- The axle of a locking ladder hinge, which swings through 180 degrees and is rarely oiled.
- Two steel covers, 1.8 mm thick, are to be held with their inner faces 18 mm apart. Their holes are 10.1 mm.
- Between them the notched member turns, with 12.15 mm holes. It bears on the axle from 4.7 to 7 mm either side of the middle.
- A thin ring with a 12.2 mm hole turns on it too, just inside one cover.
- Under a full load the notched member pulls sideways with 8.6 kN, shared by the two covers.
- The covers must not spread, nor pinch the moving parts.
- 300,000 a year, used in rain.

Holding the covers apart and holding them together are two jobs, and a shoulder rivet does both. The 12 mm body is 18 mm long, so its shoulders set the gap when the ends are upset, and the hinge keeps its running play. The 10 mm ends pass through the covers and are formed into domed heads 15 mm across and 2.5 mm high. An orbital tool rolls them over with little force: a straight press, bearing on the whole head, would squash the narrower body and swell it into the notched member's holes, where it has only 0.15 mm of play.

Each end carries 4.3 kN, or 55 MPa in shear. The covers pull about 4 mm outside the notched member's bearings, so the body bends with 17 Nm, or roughly 100 MPa.

These stresses allow a soft steel, which the upsetting needs anyway. I choose C10C, cold-headed from wire and zinc plated; at this volume heading wastes far less than turning.

The model, in OpenSCAD:

```openscad
// Pivot.

$fn = 96;

COVER_T = 1.8;
HALF = 10.8;  // middle plane to the covers' outer faces
INSIDE = HALF - COVER_T;
PIVOT_D = 12;
PIVOT_TENON = 10;
PIVOT_HEAD = 15;
PIVOT_HEAD_H = 2.5;
d = PIVOT_D;
tenon = PIVOT_TENON;
head = PIVOT_HEAD;
high = PIVOT_HEAD_H;

// domed head: a sphere centred on the axis
top = HALF + high;
rise = high * 2 / 3;
dome_r = (pow(head / 2, 2) + pow(rise, 2)) / (2 * rise);
dome_angle = asin(head / 2 / dome_r);
dome_steps = 16;

// upper half of the outline, from the shank to the top of the dome
outline = concat(
    [
        [d / 2, INSIDE],
        [tenon / 2, INSIDE],
        [tenon / 2, HALF],
        [head / 2, HALF]
    ],
    [
        for (i = [0 : dome_steps])
            let (a = dome_angle * (1 - i / dome_steps))
                [dome_r * sin(a), top - dome_r + dome_r * cos(a)]
    ]
);

module rivet() {
    rotate_extrude()
        polygon(concat(
            outline,
            [for (i = [len(outline) - 1 : -1 : 0]) [outline[i][0], -outline[i][1]]]
        ));
}

rivet();
```
